- Job: a child slides this knob up or down on a toy robot's belly to choose whether it walks.
- Datum: the outer face of the belly wall, which is 1.5 mm thick. Depths are measured back from it.
- The wall has an upright slot, 8.6 wide and 13.6 long with round ends. Behind it is a channel 13 wide, and a gear case whose face lies at depth 11.9.
- A slider's peg comes from behind. With the knob down, its axis is 4.3 above the slot's lower end, and it travels 5 up.
- The peg tapers from 3.87 across at depth 7.7 to 3.81 at 4.7, and ends at 4.2. One side has a flat, 1.5 from the axis.
- Sliding takes about 7 N. Fingers must not be able to pull the knob out.
- Indoors, handled by children. 100,000 a year.

The knob must move the peg and stay in the toy when it is pulled. Moulded ABS gives the colour, the grip and the press fit in one piece.

The button is 8 mm across, which leaves 0.3 on each side in the slot. It stands 1.3 proud of the wall, and three ribs add 0.5 for the fingertip.

A flange of 11.6 by 5 lies behind the wall with 0.2 of play. It overlaps the slot by 1.5 on each side, so a pull ends on the wall and not on the press fit. It does this only while it lies across the slot, so the bore has a flat that matches the peg's and stops the knob from turning.

The bore follows the peg's taper, 0.06 under its size, over 3.5 mm. Beyond it a narrower hole of 2.8 cores out the button, to limit sink marks on the visible face.

CAD program (CadQuery, mm):

```python
"""Mode knob.

Z = 0 is the flange's front, 1.7 behind the wall's outer face; Z points out of the toy and Y up.
KNOB_FACE and KNOB_FLANGE are measured forward from the toy's middle plane, SELECTOR_Y backward; the selector is the slider.
"""

import math
import cadquery as cq

WALL = 1.5
CORE_DRAFT = 0.6
TIGHT = 0.06
KNOB_D, KNOB_FACE = 8, 32.5


def lean(angle):
    return math.tan(math.radians(angle))


SELECTOR_Y = -16.5
SELECTOR_T = 2.2


def turned(profile):
    """A solid of revolution about Z, from corners (radius, height)."""
    return cq.Workplane("XZ").polyline(profile).close().revolve(360, (0, 0, 0), (0, 1, 0))


KNOB_FLANGE, KNOB_PEG, KNOB_FLAT = KNOB_FACE - WALL - 0.2, 4, 1.5  # the flat keeps its flange across the slot, behind which it is captive


def knob_peg(h):
    """The selector's peg tapers toward the knob."""
    return KNOB_PEG - 2 * (h + SELECTOR_Y - SELECTOR_T) * lean(CORE_DRAFT)


knob = turned(
    [(0, -6), (KNOB_D / 2 - 0.5, -6), (KNOB_D / 2 - 0.3, -1.3), (KNOB_D / 2, -1.3), (KNOB_D / 2 - 0.1, 3), (0, 3)]
).edges(">Z").fillet(0.8)
flange = cq.Workplane("XY").rect(11.6, 5).extrude(-1.3).edges("|Z").fillet(1)
knob = knob.union(flange)

# stepped socket for the selector's peg, with its flat
socket_r = (knob_peg(KNOB_FLANGE - 6) - TIGHT) / 2
bore_r = (KNOB_PEG - 1.2) / 2
socket = turned([
    (0, -6),
    (socket_r, -6),
    (socket_r - 3.5 * lean(CORE_DRAFT), -2.5),
    (bore_r, -2.5),
    (bore_r - 3.9 * lean(CORE_DRAFT), 1.4),
    (0, 1.4),
])
flat = cq.Workplane("XY").box(3 - KNOB_FLAT, 6, 7, centered=(False, True, False)).translate((KNOB_FLAT, 0, -7))
knob = knob.cut(socket.cut(flat))

# grip
spread = 2 * 0.5 * lean(12)  # the ribs' sizes are those at Z = 3
for v, w in ((-1.8, 2.3), (0, 2.9), (1.8, 2.3)):
    rib = cq.Workplane("XY", origin=(0, v, 2.5)).rect(2 * w + spread, 1 + spread).extrude(1, taper=12)
    knob = knob.union(rib)

result = knob
```
